Where the harness of a robot arm comes up out of the turning base joint, its upper end has to be held still. Please design the piece that holds it.

The harness is a round bundle of 14 mm. It passes through a 26 mm round window in an aluminium wall 27 mm thick. Take the window's centre as datum. Beside it, on a vertical line 19 mm away, the wall has two M3 threads 12 mm apart, one above and one below the centre's height. The bundle should pass close to the middle of the window and be tied within the wall's thickness, not in front of it, since other cables loop there.

Below this point the harness twists up to 170° each way over 490 mm, for the life of the arm. Nothing may chafe it. The space is closed, dry and slightly greasy. 400 a year.

The tie has to sit inside the window while the screws are outside it, so the shape is an L: a flat foot on the wall and a tongue bent into the opening. One bend in 1.5 mm DC01 does it, laser cut, with no tooling.

The tongue's outer face is 11.5 mm from the screw line. Half the bundle adds 7, which puts its centre at 18.5 mm, almost the middle of the window. The tongue reaches 13 mm in. Between 4 and 10 mm deep it narrows from 10 mm to 6, and a cable tie sits in that waist and can't slide off.

The foot is 20 mm wide for two holes 12 mm apart, but the window is only 18.8 mm across where the tongue enters. So the strip narrows to 10 mm before the bend.

Edges are the danger to a twisting harness. The blank is tumbled, then powder coated thickly, about 0.12 mm.

CAD program (FreeCAD, mm):

```python
"""Cable bracket. A foot with two holes, and a tongue bent down from it; the tie sits in the tongue's waist.

The origin lies on the wall's face, midway between the two screws; the window's centre is at x = 19. z points out of the wall.
"""

import math

import FreeCAD as App
import Part
from FreeCAD import Vector

CLEAR = {3: 3.4, 4: 4.5, 5: 5.5, 6: 6.6, 8: 9, 10: 11, 12: 13.5}
BRACKET_T, BRACKET_W, BRACKET_FOOT, BRACKET_HOLES, BRACKET_REACH, BRACKET_TONGUE = 1.5, 20, 4, 12, 10, 13
BRACKET_NECK, BRACKET_WAIST, BRACKET_WAIST_Z = 10, 6, (-10, -4)


def block(x, y, z):
    """A box between two values on each axis."""
    return Part.makeBox(*(abs(b - a) for a, b in (x, y, z)), Vector(min(x), min(y), min(z)))


def point(x, z):
    """A point of the side profile, on the bracket's low y side."""
    return Vector(x, -BRACKET_W / 2, z)


def bend(radius):
    """A quarter arc about the bend's centre, from the foot round to the tongue."""
    x, z = BRACKET_REACH - BRACKET_T, -BRACKET_T
    d = radius * math.sqrt(0.5)
    return Part.Arc(point(x, z + radius), point(x + d, z + d), point(x + radius, z)).toShape()


outer = BRACKET_REACH + BRACKET_T
bend_x = BRACKET_REACH - BRACKET_T
side = Part.Wire([
    Part.makeLine(point(-BRACKET_FOOT, 0), point(bend_x, 0)),
    bend(BRACKET_T),
    Part.makeLine(point(BRACKET_REACH, -BRACKET_T), point(BRACKET_REACH, -BRACKET_TONGUE)),
    Part.makeLine(point(BRACKET_REACH, -BRACKET_TONGUE), point(outer, -BRACKET_TONGUE)),
    Part.makeLine(point(outer, -BRACKET_TONGUE), point(outer, -BRACKET_T)),
    bend(2 * BRACKET_T),
    Part.makeLine(point(bend_x, BRACKET_T), point(-BRACKET_FOOT, BRACKET_T)),
    Part.makeLine(point(-BRACKET_FOOT, BRACKET_T), point(-BRACKET_FOOT, 0)),
])
bracket = Part.Face(side).extrude(Vector(0, BRACKET_W, 0))
for side_y in (1, -1):
    bracket = bracket.cut(block((BRACKET_FOOT, 20), (side_y * BRACKET_NECK / 2, side_y * 20), (-20, 20)))
    bracket = bracket.cut(block((0, 20), (side_y * BRACKET_WAIST / 2, side_y * 20), BRACKET_WAIST_Z))
    bracket = bracket.cut(Part.makeCylinder(CLEAR[3] / 2, 3 * BRACKET_T, Vector(0, side_y * BRACKET_HOLES / 2, -BRACKET_T)))

result = bracket.removeSplitter()
Part.show(result)
```
